The flat suction duct of a robot vacuum is an open tray, and this part closes its top; 500,000 are needed a year. With the fan inlet's axis as origin, x forward and z from the tray's rim, the tray's outline wraps a 16 mm radius at the origin and 4 mm radii at (-85.5, -45) and (-85.5, 7), with 1.7 mm walls; its rear wall at x -89.5 has a notch, open at the top, from y -44.5 to 6.5, which must become an air window from z -9.3 to -2.1. The robot's cover lies flat at z 2.5 with a ring round the origin, 27.3 mm inside and 0.8 mm deep, by which it must centre the fan end and press it down on a foam seal with about 2 N, while 1,300 Pa of suction pulls on the lid.

The duct's top is nearly flat, so the lid is a 1.5 mm ABS plate in the tray's outline, injection moulded with its ribs and welded to the rim for an airtight seam. A flat underside on the flat rim would give an ultrasonic weld no edge to melt first, and the seam might leak. The lid's underside therefore has a pointed ridge, 0.3 mm high, 0.6 mm wide at its root and 0.1 mm at its tip, which melts into the middle of the rim. It runs from one side of the notch round to the other, and both its ends merge into the wall that hangs in the notch.

Suction bends it most at the rear, where it spans 57 mm. As a simply supported strip it sags about 0.3 mm, so it needs no stiffening ribs in the air's way.

A 1.2 mm deep rib just inside the tray's wall locates the lid for welding. It stops short of the rear, where a separate wall, 1.7 mm thick, hangs down 2.1 mm into the notch and forms the window's upper edge. The tray can thus be moulded with an open notch instead of a closed hole.

Over the fan a ring, 27 mm outside and 24.6 mm inside, stands 1 mm high. It fits the cover's ring with 0.15 mm all round and touches the cover's flat face, so closing the robot both centres the duct and loads the foam seal below.

The model, in build123d:

```python
"""Duct lid, drawn where it lies in the robot: the fan inlet's axis is at x 61, y 46, and the tray's rim at z 66."""

import math
from build123d import *

DRAFT = 0.6  # degrees, on every moulded wall over 3 mm high


def polar(r, angle, about=(0, 0)):
    return about[0] + r * math.cos(math.radians(angle)), about[1] + r * math.sin(math.radians(angle))


def bearing(a, b):
    return math.degrees(math.atan2(b[1] - a[1], b[0] - a[0]))


ROOF = 68.5
FAN_AT = (61, 46)
FAN_INLET = 22
DUCT_X = -28.5
DUCT_Z = (53, 54.6, 66, 67.5)
DUCT_Y = (0, 54)
OUTLET_Z = (56.7, 63.9)


def disc(d, *at):
    with BuildSketch() as s:
        with Locations(*(at or [(0, 0)])):
            Circle(d / 2)
    return s.sketch


def rect(x0, x1, y0, y1, r=0):
    with BuildSketch() as s:
        with Locations(((x0 + x1) / 2, (y0 + y1) / 2)):
            RectangleRounded(abs(x1 - x0), abs(y1 - y0), r) if r else Rectangle(abs(x1 - x0), abs(y1 - y0))
    return s.sketch


def hull(*circles):
    """The outline that a band takes round circles (centre, radius)."""
    outermost = [max(circles, key=lambda c: c[0][0] * math.cos(t) + c[0][1] * math.sin(t) + c[1]) for t in (k * math.pi / 720 for k in range(1440))]
    ring = [c for c, before in zip(outermost, outermost[-1:] + outermost) if c is not before]
    pairs = list(zip(ring, ring[1:] + ring[:1]))
    normals = [bearing(a[0], b[0]) - math.degrees(math.acos((a[1] - b[1]) / math.dist(a[0], b[0]))) for a, b in pairs]
    with BuildSketch() as s:
        with BuildLine():
            for (a, b), now, then in zip(pairs, normals, normals[1:] + normals[:1]):
                Line(polar(a[1], now, a[0]), polar(b[1], now, b[0]))
                ThreePointArc(*(polar(b[1], now + f * ((then - now) % 360), b[0]) for f in (0, 0.5, 1)))
        make_face()
    return s.sketch


def prism(sketch, start, end, draft=DRAFT, on=Plane.XY):
    """The sketch, true to size at start, drawn out to end and narrowing by the draft."""
    base, solids = on.offset(start), []
    for face in sketch.faces():
        solid = Solid.extrude(base * face, on.z_dir * (end - start))
        if draft and (abs(end - start) > 3.001 or draft != DRAFT):
            walls = [f for f in solid.faces() if abs(f.normal_at().dot(on.z_dir)) < 0.01]
            solid = solid.draft(walls, base, draft if end > start else -draft)
        solids.append(solid)
    return Compound(solids)


def pad(sketch, start, end, draft=DRAFT, on=Plane.XY):
    add(prism(sketch, start, end, draft, on))


def duct_outline(less=0):
    return hull(((DUCT_X + 4, DUCT_Y[0] + 1), 4 - less), ((DUCT_X + 4, DUCT_Y[1] - 1), 4 - less), (FAN_AT, 16 - less))


_, _, rim, top = DUCT_Z
with BuildPart() as p:
    pad(duct_outline(), rim, top)
    pad(duct_outline(0.55) - duct_outline(1.15), rim, rim - 0.3, 40)  # pointed ridge that the weld melts into the tray's rim
    pad((duct_outline(1.75) - duct_outline(3)) & rect(-20, 100, -50, 100), rim, rim - 1.2)
    pad(rect(DUCT_X, DUCT_X + 1.7, DUCT_Y[0] + 1.7, DUCT_Y[1] - 1.7), rim, OUTLET_Z[1])
    pad(disc(FAN_INLET + 5, FAN_AT) - disc(FAN_INLET + 2.6, FAN_AT), top, ROOF)  # the top cover centres it here, and presses it on the fan's seal

result = p.part
```
